One tooth of a motor core needs a coil of 34 turns carrying 11.9 A continuously and 28 A at peak. The tooth is 14 mm wide and 65 mm long, has 0.35 mm of insulation on its flanks and a rounded 4 mm saddle on each end. Measured from the motor's axis, turns may lie between about 52 mm and 71.4 mm along the tooth. The neighbouring coil is 30° away, and a 4 mm lane must stay free between the two. Above the core's ends there is 12 mm of height. Both wire ends must leave on the same side, through a 1.6 mm board lying on top of that height. Each year takes 120,000 coils.

The job is to fit the most copper beside the tooth without closing the lane. Round enamelled copper of 1.6 mm has 2.01 mm² of section, so 11.9 A makes 5.9 A/mm².

The wire is bent round the tooth turn by turn at 1.75 mm pitch. Eleven turns fill the first layer from shoe to root. The slot narrows toward the axis, so the outer layers shorten: 11, 9, 9 and 5 turns, 34 in all.

Every turn starts and finishes at the end where the leads stand, and the wire steps along the tooth only there. Four layers on the 4 mm saddle come to 11 mm, under the 12 mm limit. Both ends run up straight and stand 1.2 mm through the board for soldering. The innermost bends have a 2.4 mm radius.

The part in FreeCAD (millimetres):

```python
"""Coil."""

import math

import FreeCAD as App
import Part
from FreeCAD import Vector

BOARD = 1.6
SHEET = 0.5
SHEETS = 130
STACK = SHEETS * SHEET
TOOTH = 14
TOOTH_ROOT = 71.75
LINER = 0.35
SADDLE = 4
INSULATOR_HIGH = 12
WIRE, ENAMEL, WIRE_PITCH, WIRE_BEND = 1.6, 0.04, 1.75, 2.4
WIRE_ROOT = TOOTH_ROOT - 1.25                      # the turn at the tooth's root
WIRE_LAYERS = (range(10, -1, -1), range(1, 10), range(8, -1, -1), range(1, 6))     # 34 turns, by their places from the root


def coil_path():
    """The corners of one tooth coil's wire as (point, bend radius), from its start to its end.

    The tooth lies along +x. The wire steps along it at the +z end, where both leads stand, and rises to the next layer at the -z end."""
    flank = lambda layer: TOOTH / 2 + LINER + (layer + 0.5) * WIRE_PITCH
    corner = lambda place, y, end, layer: ((WIRE_ROOT - place * WIRE_PITCH, y, end * (STACK / 2 + SADDLE + (layer + 0.5) * WIRE_PITCH)), WIRE_BEND + layer * WIRE_PITCH)
    turns = [(place, layer) for layer, places in enumerate(WIRE_LAYERS) for place in places]
    path = []
    for (place, layer), (_, onward) in zip(turns, [*turns[1:], turns[-1]]):
        path += [corner(place, -flank(layer), 1, layer), corner(place, -flank(layer), -1, layer), corner(place, flank(onward), -1, layer), corner(place, flank(onward), 1, onward)]
    tip = STACK / 2 + INSULATOR_HIGH + BOARD + 1.2
    return [((*path[0][0][:2], tip), 0), *path[1:-1], ((*path[-1][0][:2], tip), 0)]


def fillet_polyline(points, radii):
    """A wire of straight runs through the points, with an arc of its own radius at each inner corner."""
    edges = []
    start = points[0]
    for before, point, after, radius in zip(points, points[1:], points[2:], radii):
        back = (before - point).normalize()
        ahead = (after - point).normalize()
        half = back.getAngle(ahead) / 2
        reach = radius / math.tan(half)
        middle = point + (back + ahead).normalize() * (radius / math.sin(half) - radius)
        arc_start, arc_end = point + back * reach, point + ahead * reach
        edges.append(Part.LineSegment(start, arc_start).toShape())
        edges.append(Part.Arc(arc_start, middle, arc_end).toShape())
        start = arc_end
    edges.append(Part.LineSegment(start, points[-1]).toShape())
    return Part.Wire(edges)


corners = coil_path()
path = corners[:1]
for ((x0, y0, z), radius), ((x1, y1, _), _) in zip(corners[1::2], corners[2::2]):
    if x0 == x1:
        path += [((x0, y0, z), radius), ((x1, y1, z), radius)]
    else:                                      # each corner takes half of the step
        quarter, run = (x1 - x0) / 4, radius + 0.15
        path += [((x0, y0, z - run), 1), ((x0 + quarter, y0, z), radius), ((x0 + 2 * quarter, y0 - run, z), 1),
                 ((x1 - 2 * quarter, y1 + run, z), 1), ((x1 - quarter, y1, z), radius), ((x1, y1, z - run), 1)]
path.append(corners[-1])

points = [Vector(*point) for point, _ in path]
spine = fillet_polyline(points, [radius for _, radius in path[1:-1]])
profile = Part.Wire([Part.Circle(points[0], Vector(0, 0, -1), WIRE / 2 + ENAMEL).toShape()])
coil = spine.makePipeShell([profile], True, False)

result = coil
Part.show(result)
```
